Rear panel of a painting robot's base: every line from outside arrives here.

- Datum: centre of the base's opening, which is 184 mm wide and 156 mm high with 14 mm corners. Around it are eight M5 threads at (±98, ±86), (±98, 0) and (0, ±86) mm, and a flat seat for a seal.
- To carry, each upright: a power socket (flange 43 x 140, body through 36 x 107, M4 screws on 32 x 130 mm) and a signal socket (flange 43 x 93, body through 36 x 60, M4 on 32 x 83 mm).
- A separate battery cover, 70 x 128 mm with M4 screws on 58 x 114 mm. A 50 x 96 mm board must come out behind it.
- An M14 air fitting, an M16 grease fitting and an M4 earth stud, all with room for their nuts inside the opening.
- Loads: plugging by hand and the pull of heavy cables. IP54. 300 a year.

Everything has to fit within the opening's 184 mm width. Side by side, the battery cover, power socket and signal socket take 70, 43 and 43 mm. I leave 6.5 mm and 13 mm between them, which makes 175.5 mm in all. The signal socket is the short one, so the air fitting and the earth stud go at its end. The battery cover sits 12 mm off centre, which frees a place for the grease fitting in the same column.

The panel is 208 x 184 mm, so its rim covers the eight M5 screws. It is laser cut from 4 mm S235. That thickness gives the M4 threads more than five turns, so sockets and cover screw straight into the panel without nuts, and it holds steady when a heavy plug is pulled.

The board's window is 54 x 102 mm, 2 and 3 mm clear of the board on each side. Thread holes and the stud's hole are drilled, not lasered. Then the panel is tumbled and painted, with the threads masked, and on the inner face a 10 mm circle round the earth stud's hole: the earth lead needs bare steel there.

The holes for the air and grease fittings are 14.5 and 16.5 mm. At 14 and 16 mm they would be no wider than the fittings' threads, and paint would make them narrower still.

CAD program (OpenSCAD, mm):

```openscad
/* Connector panel. Origin: centre of the base's opening, on the panel's inner face. z points out of the base, y down, and x to the left as seen from outside. */

$fn = 96;

function corners(half_u, half_v) =
    [for (c = [[1, 1], [-1, 1], [-1, -1], [1, -1]]) [c[0] * half_u, c[1] * half_v]];

PANEL = [208, 184];
PANEL_SCREWS = concat(corners(98, 86), [[98, 0], [-98, 0], [0, 86], [0, -86]]);
PANEL_SCREW_HOLE = 5.5;  // clearance for M5

// Connectors of series B: distance between the screws of the bulkhead housing, and position
SIGNAL_CONNECTOR = [83, [64, 31]];  // 10B with hood and gland M32
POWER_CONNECTOR = [130, [8, 0]];    // 24B with hood and gland M32
CONNECTORS = [SIGNAL_CONNECTOR, POWER_CONNECTOR];
PANEL_T = 4;
HATCH_AT = [-55, -12];
HATCH_WINDOW = [54, 102];
HATCH_SCREWS = corners(29, 57);
TAP = 4;  // M4, for the socket screws and battery cover screws
// The fittings' holes are 0.5 wider than their threads, M16 and M14, as paint narrows them
GREASE_OUTLET_AT = [HATCH_AT[0], 65];
GREASE_OUTLET_HOLE = 16.5;
AIR_INLET_AT = [76, -58];
AIR_INLET_HOLE = 14.5;
EARTH_AT = [52, -40];
EARTH_STUD = 4;

module oblong(size, radius) {
    offset(r = radius)
        square([size[0] - 2 * radius, size[1] - 2 * radius], center = true);
}

module holes(at, diameter) {
    for (p = at)
        translate(p) circle(d = diameter);
}

// Window and socket screws of a connector
module connector_cutout(span) {
    oblong([36, span - 23], 3);
    holes(corners(16, span / 2), TAP);
}

// Window and battery cover screws
module hatch_cutout() {
    oblong(HATCH_WINDOW, 3);
    holes(HATCH_SCREWS, TAP);
}

module panel() {
    linear_extrude(height = PANEL_T)
        difference() {
            oblong(PANEL, 6);
            for (connector = CONNECTORS)
                translate(connector[1]) connector_cutout(connector[0]);
            translate(HATCH_AT) hatch_cutout();
            holes([AIR_INLET_AT], AIR_INLET_HOLE);
            holes([GREASE_OUTLET_AT], GREASE_OUTLET_HOLE);
            holes(PANEL_SCREWS, PANEL_SCREW_HOLE);
            holes([EARTH_AT], EARTH_STUD);
        }
}

panel();
```
